- Six of these join a robot's round aluminium shell to its floor plate; 1,200 a year.
- Datum: a 4.5 mm screw hole in the plate, at the plate's top face, 216 mm from the robot's centre.
- The shell's inside is a cylinder of 228 mm radius, 2 mm thick. The part becomes a permanent piece of the shell.
- An M4 screw comes from below. Nobody can reach the inside to hold a nut once the shell is on.
- A wheel being changed comes out to 201 mm from the centre; stay clear of it.
- Load: a 150 N upward pull on the shell, shared by six, so 25 N each.

The joint needs a flat foot on the plate and an upright against the wall, so an L of 2 mm sheet is enough. It is laser-cut and bent from 5052, the shell's own alloy, so that it can be welded in.

The tab is 16 mm wide. A flat strip of that width touches the curved wall at its two edges and stands only 0.14 mm off in the middle, a gap that a weld along the edges tolerates. The upright is 20 mm high for the weld's length.

The foot has a 5.4 mm hole for an M4 clinch nut, which turns the blind joint into one screw from below. The foot ends 209 mm from the robot's centre, 8 mm clear of the wheel.

25 N at the wall, 12 mm from the screw, gives 300 N mm. Beside the nut's hole 10.6 mm of width remain, a section modulus of 7.1 mm³: 42 MPa, low enough even for metal softened by welding.

The model, in CadQuery:

```python
"""Shell tab."""

import math
import cadquery as cq

BODY_R = 230
SHEET_T = 2  # aluminium sheet
WALL_R = BODY_R - SHEET_T
TAB_W = 16
TAB_H = 20
TAB_SCREW_R = 216
TAB_END_R = 209
TAB_BACK = round(math.sqrt(WALL_R**2 - (TAB_W / 2) ** 2), 2)
M4_CLINCH = 5.4

back = TAB_SCREW_R - TAB_BACK
end = TAB_SCREW_R - TAB_END_R
tab = (
    cq.Workplane("YZ")
    .polyline([
        (end, 0),
        (back, 0),
        (back, TAB_H),
        (back + SHEET_T, TAB_H),
        (back + SHEET_T, SHEET_T),
        (end, SHEET_T),
    ])
    .close()
    .extrude(TAB_W / 2, both=True)
    # bent at an inside radius of one thickness
    .edges(cq.selectors.NearestToPointSelector((0, back, 0)))
    .fillet(2 * SHEET_T)
    .edges(cq.selectors.NearestToPointSelector((0, back + SHEET_T, SHEET_T)))
    .fillet(SHEET_T)
    .faces("<Z")
    .workplane(origin=(0, 0, 0))
    .hole(M4_CLINCH)
)

result = tab
```
